Make the nut that rides on a turning Tr 24 × 5 steel screw and carries one corner of a robot's lifting table. It is fixed under an aluminium sleeve of 60 mm outside and 36 mm bore. With the sleeve's lower face as datum, three M6 threads open downward on a 24 mm radius, and a grease port enters the bore 48 mm up; leave it free. Below the face there is 32 mm of room. The sleeve presses down with up to 5 kN, and can pull up with 2.5 kN when the load is off centre. The screw turns at 250 rpm for about 3 s per lift. The nut must be easy to start on the thread from either end. 600 a year.

Steel sliding under load wants a bronze partner, so the nut is turned and threaded from phosphor bronze bar.

Its length comes from thread pressure. Of 45 mm, 3 mm at each end is a lead-in, which leaves 7.8 full turns. Each turn bears on the ring between 19 and 24 mm diameter, 169 mm². The pressure is 5,000 / (7.8 × 169) = 3.8 MPa, modest for greased bronze.

A 60 mm flange, 12 mm thick, lies under the sleeve and takes the downward load face to face. The three M6 screws through it carry the upward pull, about 830 N each, and keep the nut from turning.

Above the flange a 35.96 mm body reaches 33 mm into the sleeve's bore. It centres the nut with 0.04 mm of play and ends 12 mm short of the grease port's edge, so grease collects on top of the thread. The groove's root is 24.5 mm, which clears the screw's crest.

The model, in build123d:

```python
"""Lift nut. z = 0 is the flange's underside; the sleeve's lower face lies at z = 12."""

import math
from functools import cache
from build123d import *

LEAD = 5
THREAD_D = 24
NUT_BORE = 19
NUT_ROOT = 24.5
FLANK_ANGLE = 30
THREAD_PLAY = 0.15
THREAD_Z = 110
NUT_Z, NUT_L, NUT_D, NUT_FLANGE, NUT_SCREW_R = 118, 45, 36, (60, 12), 24
CLEAR = {3: 3.4, 4: 4.5, 5: 5.5, 6: 6.6, 8: 9}  # ISO 273, medium
BREAK = 0.5
SLIP = 0.04


def polar(r, angle):
    return r * math.cos(math.radians(angle)), r * math.sin(math.radians(angle))


def around(r, count, first=0):
    return [polar(r, first + 360 * k / count) for k in range(count)]


def outline(corners):
    """A face through corners (x, y) or (x, y, radius)."""
    with BuildSketch() as face:
        Polygon(*[c[:2] for c in corners], align=None)
        for c in corners:
            if len(c) > 2 and c[2] > 0:
                fillet(face.vertices().sort_by_distance(c[:2])[0], c[2])
    return face.sketch


def turned(profile):
    """A half section from corners (diameter, z) or (diameter, z, chamfer)."""
    points = []
    for k, c in enumerate(profile):
        before, here, after = (Vector(p[0] / 2, p[1]) for p in (profile[k - 1], c, profile[(k + 1) % len(profile)]))
        points += [here + (p - here).normalized() * c[2] for p in (before, after)] if len(c) > 2 else [here]
    return Plane.XZ * outline([(p.X, p.Y) for p in points])


def holes(d, points, plane=Plane.XY, depth=None, lead_in=0):
    with Locations(*[plane.location * Pos(*p) for p in points]):
        if lead_in:
            CounterSinkHole(d / 2, d / 2 + lead_in, depth, 90)
        else:
            Hole(d / 2, depth)


def thread_turn(inner, outer, wide_outside):
    """One turn of a trapezoidal groove between two diameters, starting on +x at z = 0."""
    middle = (THREAD_D - LEAD / 2) / 2
    half = lambda r: (LEAD / 2 + THREAD_PLAY) / 2 + (r - middle) * math.tan(math.radians(FLANK_ANGLE / 2)) * (1 if wide_outside else -1)
    a, b = inner / 2, outer / 2
    with BuildPart() as turn:
        with BuildLine() as path:
            Helix(LEAD, LEAD, middle)
        sweep(Plane.XZ * outline([(a, -half(a)), (b, -half(b)), (b, half(b)), (a, half(a))]), path.line, is_frenet=True)
    return turn.part


NUT_HOLES = around(NUT_SCREW_R, 3, 60)


@cache
def flanged(bore, length, lead_in):
    """The nut before threading: a body that pilots the sleeve, and a flange for three screws."""
    d, (flange_d, flange_t) = NUT_D - SLIP, NUT_FLANGE
    with BuildPart() as bush:
        revolve(turned([(bore, 0, lead_in), (flange_d, 0, BREAK), (flange_d, flange_t, BREAK), (d, flange_t), (d, length, 1), (bore, length, lead_in)]))
        holes(CLEAR[6], NUT_HOLES)
    return bush.part


NUT_PHASE = (THREAD_Z + LEAD / 2 - NUT_Z) % LEAD  # where the nut's groove passes +x


@cache
def make_lift_nut():
    groove = thread_turn(NUT_BORE - 0.6, NUT_ROOT, wide_outside=False)
    with BuildPart() as nut:
        add(flanged(NUT_BORE, NUT_L, 3))
        for k in range(-2, NUT_L // LEAD + 1):
            add(Pos(0, 0, NUT_PHASE + k * LEAD) * groove, mode=Mode.SUBTRACT)
    return nut.part


result = make_lift_nut()
```
